Steering fin for an underwater vehicle, one design for all three positions, 36 a year. It must come off with a single screw.

The datum is the fin shaft's axis; z is measured from the hull's axis and x aft from the shaft. The shaft is round, 17 mm, up to z = 114. From there it is a flat tang 17 mm wide: 13 mm thick to z = 155, then 8 mm thick to z = 200. An M5 thread crosses it at z = 134.

Under the fin the hull narrows: radius 126 at x = -50, 99.5 at x = 50 and 66 at x = 160. Round the shaft lies a flat flange, 58 mm across, with its top at z = 107; its aft rim stands 2 mm out of the hull. The fin turns 30° each way without touching either. The propeller starts at x = 232.

We need at least 0.025 m² of fin. At full speed the water pushes with 105 N, at x = 24 and z = 220. Keep the turning moment low.

To keep the moment low, the shaft passes about a quarter of the root chord behind the leading edge. The 105 N then acts on a 24 mm lever and asks for 2.5 N m.

The outline tapers to a 95 mm tip at z = 333, which gives 0.029 m². The section is symmetrical, since the fin steers both ways, and 14% thick. That leaves about 4 mm of material beside the tang at the screw.

I print it solid in PA12. The stepped socket would be awkward to machine, and 36 a year don't pay for a mould. The socket follows the tang with 0.15 mm of play on each flat and tapers at the step. A round recess at the root clears the shaft.

The root is cut to the hull's slope and stays some 3 to 5 mm off it. Over the flange's aft rim the gap is only 1.4 mm, at every angle of the fin. One countersunk M5 screw enters from the side, its head sunk into the surface.

The part in FreeCAD (millimetres):

```python
"""Steering fin, the same for all three positions."""

import math
import FreeCAD as App
import Part
from FreeCAD import Vector

FIN_ROOT, FIN_TIP, FIN_THICK = ((-43, 128), (113, 85)), ((13, 333), (108, 333)), 0.14
FIN_SCREW_Z = 134
TANG, TANG_TOP, TANG_LEAD_IN = ((114, 13), (155, 8)), 200, (1.5, 6)  # from each height on, its thickness; chamfer of its tip, taper in the fin
FIN_SEAL = (17, 23, 5)
CLEAR = {3: 3.4, 4: 4.5, 5: 5.5, 6: 6.6, 8: 9, 10: 11}
SUNK = 2.24  # a countersunk head, in diameters


def countersunk(shape, place, way, d, depth, above):
    """Cut a countersunk screw hole that goes from place along the unit vector way."""
    shape = shape.cut(Part.makeCylinder(CLEAR[d] / 2, depth, place, way))
    shape = shape.cut(Part.makeCone(SUNK * d / 2, d / 2, (SUNK - 1) * d / 2, place, way))
    return shape.cut(Part.makeCylinder(SUNK * d / 2, above, place - way * above, way))


def foil(nose, chord, thick, z):
    """A symmetric four-digit section with a blunt trailing edge."""
    along = (0.02, 0.07, 0.16, 0.3, 0.5, 0.75, 1)
    half = [5 * thick * (0.2969 * math.sqrt(s) - 0.126 * s - 0.3516 * s**2 + 0.2843 * s**3 - 0.1036 * s**4) + 0.6 * s for s in along]
    side = [(nose + s * chord, h) for s, h in zip(along, half)]
    points = [Vector(x, y, z) for x, y in side[::-1] + [(nose, 0)] + [(x, -y) for x, y in side]]
    curve = Part.BSplineCurve()
    curve.interpolate(points)
    return Part.Wire([curve.toShape(), Part.LineSegment(points[-1], points[0]).toShape()])


FIN_HEAD_Y = 10.4
FIN_SCREW = Vector(0, -FIN_HEAD_Y, FIN_SCREW_Z)


def make_fin():
    (root_nose, root_tail), (tip_nose, tip_tail) = FIN_ROOT, FIN_TIP
    nose = root_nose[0] + (tip_nose[0] - root_nose[0]) * (root_tail[1] - root_nose[1]) / (tip_nose[1] - root_nose[1])  # the leading edge, carried down to the root's lowest point
    chords = root_tail[0] - nose, tip_tail[0] - tip_nose[0]
    fin = Part.makeLoft([foil(x, chord, FIN_THICK * chord, z) for x, chord, z in zip((nose, tip_nose[0]), chords, (root_tail[1], tip_nose[1]))],
                        True, True)

    # the root follows the cone
    normal = Vector(root_nose[1] - root_tail[1] - 0.5, 0, root_tail[0] - root_nose[0])
    below = Part.makeBox(400, 100, 100, Vector(-200, -50, -100))
    below.Placement = App.Placement(Vector(root_nose[0], 0, root_nose[1]), App.Rotation(Vector(0, 0, 1), normal))
    fin = fin.cut(below)

    (_, thick), (step, thin) = TANG
    flank = [(thick / 2 + 0.15, 0), (thick / 2 + 0.15, step + 1), (thin / 2 + 0.15, step + 1 + TANG_LEAD_IN[1]), (thin / 2 + 0.15, TANG_TOP + 1)]
    outline = flank + [(-y, z) for y, z in flank[::-1]]
    reach = FIN_SEAL[0] / 2 + 0.2
    slot = Part.Face(Part.makePolygon([Vector(-reach, y, z) for y, z in outline + outline[:1]]))
    fin = fin.cut(slot.extrude(Vector(2 * reach, 0, 0)))

    fin = fin.cut(Part.makeCylinder((FIN_SEAL[0] + 0.6) / 2, 10, Vector(0, 0, TANG[0][0] + 2 - 10)))
    return countersunk(fin, FIN_SCREW, Vector(0, 1, 0), 5, FIN_HEAD_Y, 3)


result = make_fin()
Part.show(result)
```
